The hollow cooling fins of a transformer tank would bulge under oil pressure. One tie in each fin holds its two faces together at half depth.

- Inside, the fin is 8 wide, 280 deep and 1,057 high, in 1.5 mm mild steel. It is open to the tank along its root.
- The tie goes in from the root and is spot-welded through both faces every 60 mm.
- Worst oil pressure 47 kPa; the tie carries a strip of face about 140 wide.
- Oil must pass freely between the outer and inner halves of the fin.
- Always in hot oil.
- 15,600 a year, so the price of each one counts.

At this number I want a stock bar and one saw cut. Bright flat bar, 8 x 5 in S235, fills the 8 mm gap exactly with no machining, and bright bar holds that size well enough for both faces to touch it when they are welded.

The load is small: 0.047 x 140 = 6.6 N per mm of length, or about 400 N on each weld at 60 pitch. Across the bar's 5 mm that is 1.3 MPa. So the 5 mm is there to give the spot welds a seat, while it covers little of the fin's 280 depth.

The length is 930. Centred in the fin, it leaves about 63 open at top and bottom, where the oil passes round. The faces near those gaps are held by the fin's closed ends. The bar needs no coating, since it lives in oil, and paint would spoil the welds.

CAD program (build123d, mm):

```python
"""Fin tie. The oil passes round its ends."""

from build123d import *

CUT = Mode.SUBTRACT
FIN_GAP = 8
FIN_TIE_W, FIN_TIE_L = 5, 930


def rectangles(places, width, height, radius=0):
    with BuildSketch() as sketch:
        with Locations(*places):
            RectangleRounded(width, height, radius) if radius else Rectangle(width, height)
    return sketch.sketch


def circles(places, diameter):
    with BuildSketch() as sketch:
        with Locations(*places):
            Circle(diameter / 2)
    return sketch.sketch


def prism(sketch, axis, start, end, mode=Mode.ADD):
    """Extrudes a sketch along X (drawn in y, z), Y (drawn in x, z) or Z (drawn in x, y)."""
    low, high = sorted((start, end))
    plane = {"X": Plane.YZ.offset(low), "Y": Plane.XZ.offset(-high), "Z": Plane.XY.offset(low)}[axis]
    extrude(plane.location * sketch, high - low, dir=plane.z_dir, mode=mode)


def holes(diameter, axis, start, end, places=((0, 0),)):
    prism(circles(places, diameter), axis, start, end, CUT)


width = FIN_GAP
height = FIN_TIE_W
thickness = FIN_TIE_L
radius = 0
hole = 0
places = ()

with BuildPart() as part:
    prism(rectangles([(0, 0)], width, height, radius), "Z", 0, thickness)
    if hole:
        holes(hole, "Z", 0, thickness, places)

result = part.part
```
